Electricians open this lid to connect a servo motor, and close it again in a dusty, splashed hall.

- It covers a terminal box about 82.3 mm square at its top, with an opening 76 mm wide.
- A foam gasket, 83 mm square and 2 mm thick, lies on the box's rim.
- Four metal stops, 5.4 mm wide, stand on a 70 mm square about the centre and leave the gasket 1.35 mm. They hold M3 threads, 8 mm deep.
- The lid has to press the gasket evenly between stops 70 mm apart.
- Mains-level voltage lies beneath, so the lid must be earthed through the stops.
- Nothing may stand proud of its top, where belts and sleeves could catch. Total height above the stops: up to 4 mm.
- IP54, 5,000 a year.

A flat sheet is enough, because the stops set the gasket's squeeze and the lid only has to stay stiff between them. Aluminium 5052-H32 is 2.28 mm thick, a stock gauge. It also gives a countersink room: an M3 head's cone, 6.3 mm wide over a 3.4 mm hole, is 1.45 mm deep and leaves 0.8 mm of metal beneath.

Countersunk heads keep the top smooth. They also centre the lid, so it needs no rim.

At 82.5 mm square with 6 mm corners, it matches the box's top edge and covers the gasket to within 0.25 mm a side.

The blank is pierced and cut in a compound die, countersunk in a jig, and tumbled to break its edges for the electrician's fingers. It is painted on top only. The underside stays bare, so that it makes contact on all four stops and is earthed as soon as it is screwed down.

The model, in CadQuery:

```python
"""Lid."""

import cadquery as cq

LID_W, LID_R, LID_T = 82.5, 6, 2.28  # the thickness is a stock gauge
LID_PITCH = 70
LID_SCREW = 3
LID_SINK_D = 6.3
CLEARANCE = {2.5: 2.9, 3: 3.4, 4: 4.5, 5: 5.5}
CORNERS = [(1, 1), (-1, 1), (-1, -1), (1, -1)]
LID_SPOTS = [(i * LID_PITCH / 2, j * LID_PITCH / 2) for i, j in CORNERS]

lid = (
    cq.Workplane("XY")
    .rect(LID_W, LID_W)
    .extrude(LID_T)
    .edges("|Z")
    .fillet(LID_R)
    .faces(">Z")
    .workplane(origin=(0, 0, LID_T))
    .pushPoints(LID_SPOTS)
    .cskHole(CLEARANCE[LID_SCREW], LID_SINK_D, 90)
)

result = lid
```
